- Job: close the open ends of frame tubes on a glass cutting table.
- Tube: mild steel, 120 x 80 mm outside, 4 mm wall, outer corners of 8 mm radius, cut square.
- Two of the eight tube ends belong to an air duct at up to 4 kPa and must not leak. The others only keep out damp and glass chips.
- The closure is permanent, and is painted together with the frame.
- It may stand up to 10 mm beyond the tube's end.
- Quantity: 480 a year.

The cap only has to seal. The air pushes on it with 0.004 N/mm² x 112 x 72 mm = 32 N, so strength does not set its thickness. It is a flat plate, laser-cut from 3.04 mm S235, which welds to the tube and takes the same paint.

It lies on the tube's end and does not plug it, so the bore's size and its weld seam do not matter. At 116 x 76 mm it stays 2 mm inside the tube's outline all round. That step is the seat for a continuous fillet weld on the 4 mm wall, and the bead stays within the tube's outline. The 6 mm corner radius follows the tube's 8 mm corner at the same 2 mm distance, so the welder has an even step to follow. One outline serves both the air duct and the plain ends.

The model, in build123d:

```python
"""Tube cap."""

import math
from build123d import *

SHEET_3 = 3.04
BASE_TUBE = (120, 80, 4)
UP = (0, 0, 1)


def outline(*corners):
    """A flat shape through its corners; a third number rounds that corner."""
    area = sum(a[0] * b[1] - b[0] * a[1] for a, b in zip(corners, corners[1:] + corners[:1]))
    with BuildSketch() as shape:
        Polygon(*(c[:2] for c in (corners if area > 0 else corners[::-1])), align=None)
        for radius in {c[2] for c in corners if len(c) > 2}:
            fillet([v for v in shape.vertices() if any(c[2:] == (radius,) and math.dist(c[:2], (v.X, v.Y)) < 1e-4 for c in corners)], radius)
    return shape.sketch


def block(x, y, z, mode=Mode.ADD, corner=0):
    """Adds a box that spans these ranges, its upright edges rounded by corner."""
    extrude(Plane.XY.offset(z[0]) * outline(*((x[i], y[j], *[corner] * bool(corner)) for i, j in ((0, 0), (1, 0), (1, 1), (0, 1)))), z[1] - z[0], dir=UP, mode=mode)


def around(size):
    return -size / 2, size / 2


def tube_cap(width, height, wall):
    with BuildPart() as piece:
        block(around(width - wall), around(height - wall), (0, SHEET_3), corner=1.5 * wall)
    return piece.part


result = tube_cap(*BASE_TUBE)
```
